We need the plate in the middle of a duct robot's frame. It ties six lengthwise rods together and carries six circuit boards, three on each face.

Measure from the plate's centre. The M4 rods stand on a radius of 54 mm at 30°, 90° and so on, with a nut (7 mm across flats) on either face. A cable bush sits in the centre, in a 20 mm hole. On each of the six lines at 0°, 60° and so on, a board is held by two M3 x 8 screws, 17 mm out and 15.5 mm to either side. Board and spacer together are 4.6 mm thick, and no screw may stand out at the back, where another board may lie.

On those same lines, folded arms come in to 60 mm from the centre, over a width of 30 mm. The robot's mass is tight. Dry dust. Ten a year.

A flat plate does everything here, so I cut it by laser from 6061 aluminium, then drill and tap it for the boards. Tumbling breaks the edges, since cables pass them.

The screws settle the thickness: 8 − 4.6 leaves 3.4 mm of thread, and a plate of 3.42 mm just holds it. That is true only of a screw of 8 mm sharp: one may be 0.29 mm longer, and would stand out 0.27 mm behind. So each head needs a 0.5 mm washer under it. The longest screw then ends 0.23 mm inside the plate, and the usual one still has 2.9 mm of thread, enough for a board.

The outline has six corners, reaching about 60 mm, which leave almost 4 mm of metal outside each 4.5 mm rod hole. A full disc of that size would touch the folded arms, so between the corners the edge drops to a flat 48 mm from the centre. That leaves the arms 12 mm.

To save mass, six 21 mm holes stand on a radius of 33.5 mm, one under each board. They leave a 4 mm rib along the flats and about 1.5 mm beside the tapped holes, which is enough for screws that only hold boards.

The part in CadQuery (millimetres):

```python
"""Middle plate."""

from math import cos, radians, sin
import cadquery as cq

CLEAR = {2: 2.4, 2.2: 2.6, 2.5: 2.9, 3: 3.4, 4: 4.5, 6: 6.6}
PLATE_T = 3.42
PLATE_R = 60
PLATE_NOTCH_R = 48
PLATE_BORE = 20
ROD_R = 54
ROD_ANGLES = range(30, 360, 60)
DRIVER_R = 28
DRIVER_HOLES = [(-11, -15.5), (-11, 15.5)]


def polar(r, angle, centre=(0, 0)):
    return centre[0] + r * cos(radians(angle)), centre[1] + r * sin(radians(angle))


BOARD_HOLES = [polar(y, angle + 90, polar(DRIVER_R + x, angle)) for angle in range(0, 360, 60) for x, y in DRIVER_HOLES]


def plate_blank():
    """Six corners for the rods, with notches between them for the folded arms."""
    corners = [
        p
        for a in ROD_ANGLES
        for p in (
            polar(PLATE_R + 0.5, a - 6),
            polar(PLATE_R + 0.5, a + 6),
            polar(PLATE_NOTCH_R / cos(radians(20)), a + 10),
            polar(PLATE_NOTCH_R / cos(radians(20)), a + 50),
        )
    ]
    return cq.Workplane("XY").polyline(corners).close().extrude(PLATE_T).edges("|Z").fillet(2)


result = (
    plate_blank()
    .faces(">Z")
    .workplane(origin=(0, 0, PLATE_T))
    .hole(PLATE_BORE)
    .pushPoints([polar(ROD_R, a) for a in ROD_ANGLES])
    .hole(CLEAR[4])
    .pushPoints([polar(33.5, a) for a in range(0, 360, 60)])
    .hole(2 * 10.5)
    .pushPoints(BOARD_HOLES)
    .hole(3)
)
```
